- Closes a vacuum duct in the underside of an alumina wafer fork.
- Datum: the wafer's centre, x toward the fork's root.
- Duct: 3 mm wide, along an arc of 60 mm radius through 97 degrees to each side of x, with a straight radial branch to a port at x 153, y -73 mm.
- Recess for the cover: 7 mm wide along the same lines, 0.4 mm deep, round at its ends.
- Port: 2 mm passage. An O-ring, 3 mm inside and 1.5 mm thick, presses on the cover round it, and the fork's underside clamps flat on metal there.
- Pressure: -60 kPa inside, switched at every transfer.
- Nothing may stand out of the fork's underside. Bonded once, warm cure, never removed.
- Cleanroom, wiped with isopropanol; 60 a year.

The cover must lie flush, hold vacuum and stay bonded to ceramic. Foil 0.3 mm thick leaves 0.1 mm of the recess for epoxy. Across the 3 mm duct, 0.06 MPa bends it with only about 3 MPa, so it could hardly be loaded less.

The bond decides the steel. 430 expands by about 10 millionths a degree, alumina by 7 to 8, and 304 by 17. With 430 the glue line sees little shear as it cools from the cure. 430 is also magnetic, so a lapped magnetic plate can hold foil and fork in one plane while the epoxy sets.

The outline follows the recess with 0.2 mm of play all round, which leaves 1.8 mm of bonded land on each side of the duct. Its end at the port is a full round, 6.6 mm wide, so the O-ring seals on steel. A laser cuts outline and 2 mm hole in one pass.

The model, in CadQuery:

```python
"""Duct cover. Flush with the fork's underside: both lie on a lapped magnetic plate while the epoxy cures."""

import math

import cadquery as cq

PASSAGE = 2

NECK_Y = -73
PAD_CIRCLE = 60
PAD_ANGLE = 97
RECESS_W = 7
FOIL_T = 0.3
FOIL_PLAY = 0.2
FORK_PORT = (153, NECK_Y)


def polar(r, angle):
    a = math.radians(angle)
    return (r * math.cos(a), r * math.sin(a))


def duct(width, thickness):
    """An arc under the three pads, and a branch to the port."""
    inner = PAD_CIRCLE - width / 2
    outer = PAD_CIRCLE + width / 2
    arc = (
        cq.Workplane("XY")
        .moveTo(*polar(outer, -PAD_ANGLE))
        .threePointArc((outer, 0), polar(outer, PAD_ANGLE))
        .tangentArcPoint(polar(inner, PAD_ANGLE), relative=False)
        .threePointArc((inner, 0), polar(inner, -PAD_ANGLE))
        .tangentArcPoint(polar(outer, -PAD_ANGLE), relative=False)
        .close()
        .extrude(thickness)
    )

    # The branch runs radially, from the pad circle to the port
    reach = math.hypot(*FORK_PORT)
    branch = (
        cq.Workplane(cq.Plane(origin=(0, 0, 0), xDir=(*FORK_PORT, 0), normal=(0, 0, 1)))
        .moveTo(PAD_CIRCLE, -width / 2)
        .lineTo(reach, -width / 2)
        .threePointArc((reach + width / 2, 0), (reach, width / 2))
        .lineTo(PAD_CIRCLE, width / 2)
        .close()
        .extrude(thickness)
    )
    return arc.union(branch)


cover = (
    duct(RECESS_W - 2 * FOIL_PLAY, FOIL_T)
    .moveTo(*FORK_PORT)
    .circle(PASSAGE / 2)
    .cutThruAll()
)

result = cover
```
